The output member of a micro servo turns 45 degrees each way and must survive 59 mN m; we need 500,000 a year. Heights start at the gear it rests on. An 8-tooth acetal pinion drives it up to 2.7 mm: module 0.3, 29 degrees, shift +0.3, centres 4.2 mm. From below enters a potentiometer's 1.0 mm shaft, ending at 2.2, with a flat 0.3 mm from its axis above 0.6 and a float of 0.3 mm up and down; the two must turn as one without slack. The case gives a 3.99 mm bearing bore up to 4.7, a roof at 3.9 and, from 2.9 to 3.9, a 5.9 mm room with a ledge whose ends lie 100 degrees either side of the direction away from the pinion. The potentiometer's track spans 200 degrees. On top go horns with the 3.9 mm, 20-tooth spline, ending at 6.7, each held by a 1.4 x 4 mm screw through a 0.8 mm web.

One acetal moulding does four jobs: wheel, bearing journal, end stop and spline. The wheel has 20 teeth, is 6.4 mm across and 2.7 mm high, as much as the pinion offers. The journal is 3.95 mm, for 0.04 mm of play.

A lug 30 degrees wide stands on teeth that never mesh. It meets the ledge at 85 degrees each way, before the wiper leaves its track. The contact is 0.85 x 0.8 mm: 59 / 2.42 / 0.68 = 36 MPa. The lug's top stays 0.2 mm under the roof and takes a pull on the horn.

The shaft's socket has a flat and six crush ribs that bite 0.04 mm, which takes out the slack. It is 2.4 mm deep, so the shaft does not bottom. The ribs also lift the shaft when the horn is pulled, by 0.2 mm and at the limits by 0.3; its 0.3 mm float just allows that, with nothing to spare, so thrust stays off the potentiometer. The horn screw's pilot, 1.1 mm wide, comes 3.8 mm down from the top; the screw reaches 3.2. Half a millimetre remains between the holes. A ring-shaped coring thins the hub from below.

CAD program (CadQuery, mm):

```python
"""Output gear, drawn upward from the face it rests on. HEIGHT, DECK_SUNK, TOWER_ROOF, WELL_FLOOR, POT_SHAFT_TOP and the
names in _Z count from the underside of the servo's case, 15.3 mm lower.
A push on it goes through the gear below into the case, a pull into the case's roof; neither reaches the potentiometer."""

import math
import cadquery as cq

HEIGHT = 22.0
DECK_SUNK = 11.15  # the case's floor under the first gear of the train
WHEEL_GAP = 0.15  # from that floor to the first gear
TOWER_ROOF = 19.2
WELL_FLOOR = 20.0
LEAD_IN = 0.2
END_PLAY = 0.2  # of each stack of two gears; 0.1 to 0.3 at the limits
RUN_PLAY = 0.02
CRUSH_R, CRUSH, CRUSH_ANGLES = 0.15, 0.04, (90, 150, 210, 270)  # crush ribs grip the potentiometer's shaft, two of them on its flat
DIMPLE_D, DIMPLE_DEPTH, GATE_R, GATE_ANGLES = 0.7, 0.3, 2.1, (60, 180, 300)  # a gear's gates tear off in dimples, outside its thrust face; their stubs stay sunk, clear of the next wheel
STAGE_4 = (0.3, 8, 20, 29, 0.3)
BACKLASH, ROOT_GAP, TIP_CUT = 0.05, 0.2, 0.16  # in modules: each gear's backlash, room under the tips, and what the pinions' tips are shortened by
GEAR_1_FACE, GEAR_2_FACE, GEAR_3_FACE, OUTPUT_FACE = 0.8, 0.8, 1.8, 2.7
GEAR_1_Z = DECK_SUNK + WHEEL_GAP
GEAR_2_Z = GEAR_1_Z + GEAR_1_FACE + END_PLAY
GEAR_3_Z = GEAR_2_Z + GEAR_2_FACE + END_PLAY
OUTPUT_Z = GEAR_3_Z + GEAR_3_FACE + END_PLAY
SPLINE_D, SPLINE_ROOT_D, SPLINE_TEETH = 3.9, 3.55, 20
JOURNAL_D = 3.95
OUTPUT_PILOT_D, OUTPUT_PILOT_DEPTH = 1.1, 3.8
LUG_R = 2.85
LUG_ANGLE = 30
OUTPUT_CORING = (1.2, 1.8, 1.3)  # inner radius, outer radius, depth
SOCKET_ROUND = 0.7  # the socket's mouth bears on the full shaft, below its flat
POT_SHAFT_D, POT_SHAFT_FLAT, POT_SHAFT_TOP = 1.0, 0.3, 17.5
HORN_HOLE_D = 1.5


def polar(r, angle):
    return r * math.cos(math.radians(angle)), r * math.sin(math.radians(angle))


def sector(r0, r1, middle, angle):
    start, end = middle - angle / 2, middle + angle / 2
    return (
        cq.Workplane()
        .moveTo(*polar(r0, start))
        .lineTo(*polar(r1, start))
        .threePointArc(polar(r1, middle), polar(r1, end))
        .lineTo(*polar(r0, end))
        .threePointArc(polar(r0, middle), polar(r0, start))
        .close()
    )


def flatted(d, flat, depth):
    """A round with a flat on its +X side."""
    beyond = cq.Workplane().center(flat + d / 2, 0).rect(d, d).extrude(depth)
    return cq.Workplane().circle(d / 2).extrude(depth).cut(beyond)


def involute_teeth(module, teeth, pressure_angle, shift, tip_r, root_r, first):
    """A spur gear's outline with fully rounded roots, and a tooth at the angle `first`."""
    alpha = math.radians(pressure_angle)
    base_r = module * teeth / 2 * math.cos(alpha)
    foot_r = max(base_r, root_r + 0.3 * module)
    at_base = (math.pi / 2 + 2 * shift * math.tan(alpha) - BACKLASH) / teeth + math.tan(alpha) - alpha
    radii = [foot_r + (tip_r - foot_r) * part for part in (0, 0.4, 1)]
    flank = [(r, math.degrees(at_base - math.tan(math.acos(base_r / r)) + math.acos(base_r / r))) for r in radii]
    foot, crest, step = flank[0][1], flank[-1][1], 360 / teeth
    middle_r, middle = flank[1]
    outline = cq.Workplane().moveTo(*polar(foot_r, first - foot))
    for at in (first + k * step for k in range(teeth)):
        outline = (
            outline
            .threePointArc(polar(middle_r, at - middle), polar(tip_r, at - crest))
            .threePointArc(polar(tip_r, at), polar(tip_r, at + crest))
            .threePointArc(polar(middle_r, at + middle), polar(foot_r, at + foot))
            .threePointArc(polar(root_r, at + step / 2), polar(foot_r, at + step - foot))
        )
    return outline.close()


def pinion_tip(stage):
    module, teeth, _, _, shift = stage
    return module * (teeth / 2 + 1 + shift - TIP_CUT)


def wheel_tip(stage):
    module, _, teeth, _, shift = stage
    return module * (teeth / 2 + 1 - shift)


def root_under(stage, mating_tip):
    module, pinion, wheel, _, _ = stage
    return module * ((pinion + wheel) / 2 - ROOT_GAP) - mating_tip


def wheel_teeth(stage, toward):
    module, _, teeth, pressure_angle, shift = stage
    return involute_teeth(module, teeth, pressure_angle, -shift, wheel_tip(stage), root_under(stage, pinion_tip(stage)), toward + 180 / teeth)


def serration(z):
    """The 3.9 mm, 20-tooth output spline."""
    step, tip_r, root_r = 360 / SPLINE_TEETH, SPLINE_D / 2, SPLINE_ROOT_D / 2
    tooth = [(root_r, -0.4), (tip_r, -0.1), (tip_r, 0.1), (root_r, 0.4)]
    points = [polar(r, (k + part) * step) for k in range(SPLINE_TEETH) for r, part in tooth]
    return cq.Workplane(origin=(0, 0, z)).polyline(points).close()


lug_top, spline, top = (z - OUTPUT_Z for z in (TOWER_ROOF - END_PLAY, WELL_FLOOR, HEIGHT))
gear = (
    wheel_teeth(STAGE_4, 180).extrude(OUTPUT_FACE)
    .union(cq.Workplane().circle(JOURNAL_D / 2).extrude(spline))
    .union(sector(SPLINE_ROOT_D / 2, LUG_R, 0, LUG_ANGLE).extrude(lug_top))  # stop lug; it stands on the teeth that never mesh
    .union(serration(spline).extrude(top - spline))
)

# lead-in for the horn
lead_in = (
    cq.Workplane("XZ")
    .polyline([(SPLINE_D / 2 - 0.3, top), (SPLINE_D / 2 + 0.1, top), (SPLINE_D / 2 + 0.1, top - 0.4)])
    .close()
    .revolve(360, (0, 0, 0), (0, 1, 0))
)
coring = cq.Workplane().circle(OUTPUT_CORING[1]).circle(OUTPUT_CORING[0]).extrude(OUTPUT_CORING[2])
dimples = (
    cq.Workplane()
    .pushPoints([polar(GATE_R, angle) for angle in GATE_ANGLES])
    .circle(DIMPLE_D / 2)
    .extrude(DIMPLE_DEPTH)
)
gear = gear.cut(lead_in).cut(coring).cut(dimples)

# socket for the potentiometer shaft's flat, and pilot of the horn screw
socket_depth = POT_SHAFT_TOP + END_PLAY - OUTPUT_Z
ribs = (
    cq.Workplane()
    .pushPoints(
        [(POT_SHAFT_FLAT + CRUSH_R - CRUSH, side * POT_SHAFT_D / 4) for side in (-1, 1)]
        + [polar(POT_SHAFT_D / 2 + CRUSH_R - CRUSH, angle) for angle in CRUSH_ANGLES]
    )
    .circle(CRUSH_R)
    .extrude(socket_depth)
)
socket = flatted(POT_SHAFT_D + RUN_PLAY, POT_SHAFT_FLAT + RUN_PLAY / 2, socket_depth).cut(ribs)

# round mouth, with a lead-in to it and another to the flat
mouth_r = POT_SHAFT_D / 2 + RUN_PLAY
mouth = (
    cq.Workplane("XZ")
    .polyline([(0, 0), (mouth_r + LEAD_IN / 2, 0), (mouth_r, LEAD_IN / 2), (mouth_r, SOCKET_ROUND), (0, SOCKET_ROUND + mouth_r)])
    .close()
    .revolve(360, (0, 0, 0), (0, 1, 0))
)
gear = gear.cut(socket).cut(mouth)

result = (
    gear.faces(">Z")
    .workplane(origin=(0, 0, top))
    .cskHole(OUTPUT_PILOT_D, HORN_HOLE_D, 60, OUTPUT_PILOT_DEPTH)
)
```
